Under a paint-marking robot, a servo opens the spray valve by way of a crank. One small piece has to carry the pull from the servo's horn to that crank.

Datum: the horn's pin, at the shut position, mm.
- Crank's pin: 12 directly above, parallel to the horn's.
- Both pins are 2.95 across.
- Horn and crank leave 3.6 between their facing sides, and the piece works in that gap.
- It turns about 27° on the horn's pin and 5° on the crank's, at every start and end of a line.
- Pull: up to 45 N in work, and 200 N if the servo stalls against its stop.
- Play at the pins takes away from the valve's stroke, so keep it small.
- Splashed with water, grit and paint. 60 a year.

A flat bar with two eyes is enough. I cut it by laser from 5052 sheet, which doesn't rust, and then drill and ream both eyes in one jig: the laser's edge is too rough for a pivot, and the jig holds the 12 mm pitch.

The gap of 3.6 mm takes 3 mm sheet with 0.3 free on each side.

The eyes are 3.0 mm on pins of 2.95, so each adds only 0.05 of play. The bar is 8 mm wide, which leaves 2.5 beside each eye. At a stall of 200 N the narrowest section, (8 − 3) × 3 = 15 mm², sees 13 MPa. The eye's wall is pressed with about 27 MPa, counting 2.5 mm of its length because one mouth is chamfered by 0.5. Both are small for this alloy.

The ends are rounded with 3.5 mm corners, and the whole piece is 20 mm long.

The model, in CadQuery:

```python
"""Link, drawn lying flat.

The origin is on the horn's pin; y points up to the crank's pin, and z from the crank to the horn.
"""

import cadquery as cq

LINK_T = 3
LINK_W = 8
LINK_L = 12
PIN_D = 3
END_CHAMFER = 0.5
LINK_HOLES = [(0, 0), (0, LINK_L)]

result = (
    cq.Workplane("XY")
    .center(0, LINK_L / 2)
    .rect(LINK_W, LINK_L + LINK_W)
    .extrude(LINK_T)
    .edges("|Z")
    .fillet(LINK_W / 2 - 0.5)
    .faces(">Z")
    .workplane(origin=(0, 0, 0))
    .pushPoints(LINK_HOLES)
    .hole(PIN_D)
    .faces("<Z")
    .edges(cq.selectors.RadiusNthSelector(0))
    .chamfer(END_CHAMFER)
)
```
